- Forms the finger grip at the front edge of a curved ABS lid and carries the magnet that tells a switch under the deck that the lid is shut.
- Datum: the axis of the lid's arc, and the deck's top, which is 3 mm above that axis.
- Lid skin: inner radius 49 mm, 3 mm thick, with a notch 16 mm wide and 13 mm high from the deck.
- Magnet: 5 mm across, 10 mm long, upright, 38.75 mm in front of the axis, its lower end within 0.5 mm of the deck.
- Load: about 5 N of finger pull to open; occasional rough pulls.
- The grip is visible and touched daily.
- Yearly need: 30.

The notch cuts the skin at its free edge, so this piece has to bridge the cut as well as give the finger something to pull. It is milled from ABS, which cements to the lid and takes the same paint.

The block is 20 mm wide, 2 mm more than the notch on each side, and its front follows a 48.9 mm radius, with 0.1 mm for cement. A recess 16 mm wide and 13 mm high continues the notch. Its roof is 6.5 mm thick and takes the finger's pull. With the skin, the recess is about 9 mm deep at deck level.

The magnet's seat is bored from below, 5.3 mm across and 10.2 mm deep, so the glued magnet can lie 0.2 mm inside the surface and never strikes the deck. It stands in the middle of the 8.5 mm wall behind the recess, with 1.6 mm of plastic in front and behind.

CAD program (build123d, mm):

```python
"""Lid block. Closes and bridges the finger notch from behind, and carries the magnet.

The origin is on the lid's hinge axis, 42 mm behind the arc's axis and 9.5 mm above the deck; y runs to the rear, z upward.
"""

from collections import namedtuple
from build123d import *

UP = (0, 0, 1)
LOW = (Align.CENTER, Align.CENTER, Align.MIN)
PITCH = {2: 0.4, 2.5: 0.45, 3: 0.5, 4: 0.7, 6: 1}
GLUE = 0.1
SHELL = 3
LID_R = 52
LID_CENTRE = (-42, -12.5)
LID_AXIS_H = 9.5
LID_BLOCK_W, LID_BLOCK_Y, LID_BLOCK_TOP, LID_NOTCH_W, LID_NOTCH_H, LID_NOTCH_Y = 20, -76.5, 10, 16, 13, -85
MAGNET_D, MAGNET_H, MAGNET_Y = 5, 10, -80.75
Bore = namedtuple("Bore", "kind at along d depth through top top_depth", defaults=(0, 0))


def drilled(at, along, d, depth, through=True):
    return Bore("drill", at, along, d, depth, through)


def tap_drill(hole):
    """Diameter and depth of the hole that a tap goes into."""
    return round(hole.d - PITCH[hole.d], 2), hole.depth + (0 if hole.through else 4 * PITCH[hole.d])


def bore(holes):
    """Cuts the listed holes in the piece being built."""
    for hole in holes:
        with Locations(Plane(hole.at, z_dir=hole.along)):
            Cylinder(hole.d / 2, hole.depth, align=LOW, mode=Mode.SUBTRACT)
            if hole.kind == "tap" and not hole.through:
                Cylinder(tap_drill(hole)[0] / 2, tap_drill(hole)[1], align=LOW, mode=Mode.SUBTRACT)
            if hole.kind == "sink":
                Cone(hole.top / 2, hole.d / 2, (hole.top - hole.d) / 2, align=LOW, mode=Mode.SUBTRACT)
            if hole.kind == "counterbore":
                Cylinder(hole.top / 2, hole.top_depth, align=LOW, mode=Mode.SUBTRACT)


def span(x0, x1, y0, y1, mode=Mode.ADD):
    """A rectangle between its sides, in the sketch being drawn."""
    with Locations(((x0 + x1) / 2, (y0 + y1) / 2)):
        Rectangle(abs(x1 - x0), abs(y1 - y0), mode=mode)


def rounds(places, d, mode=Mode.SUBTRACT):
    """Circles at the given places, in the sketch being drawn."""
    with Locations(*places):
        Circle(d / 2, mode=mode)


MAGNET_SEAT = [drilled((0, MAGNET_Y, -LID_AXIS_H), UP, MAGNET_D + 0.3, MAGNET_H + 0.2, False)]

with BuildPart() as block:
    with BuildSketch(Plane.YZ):
        rounds([LID_CENTRE], 2 * (LID_R - SHELL - GLUE), Mode.ADD)
        span(-2 * LID_R, LID_BLOCK_Y, -LID_AXIS_H, LID_BLOCK_TOP, Mode.INTERSECT)
    extrude(amount=LID_BLOCK_W / 2, both=True)
    with BuildSketch(Plane.XY.offset(-LID_AXIS_H)), Locations((0, LID_NOTCH_Y - LID_NOTCH_W / 2)):
        RectangleRounded(LID_NOTCH_W, LID_NOTCH_W, 3)
    extrude(amount=LID_NOTCH_H, mode=Mode.SUBTRACT)
    bore(MAGNET_SEAT)

result = block.part
```
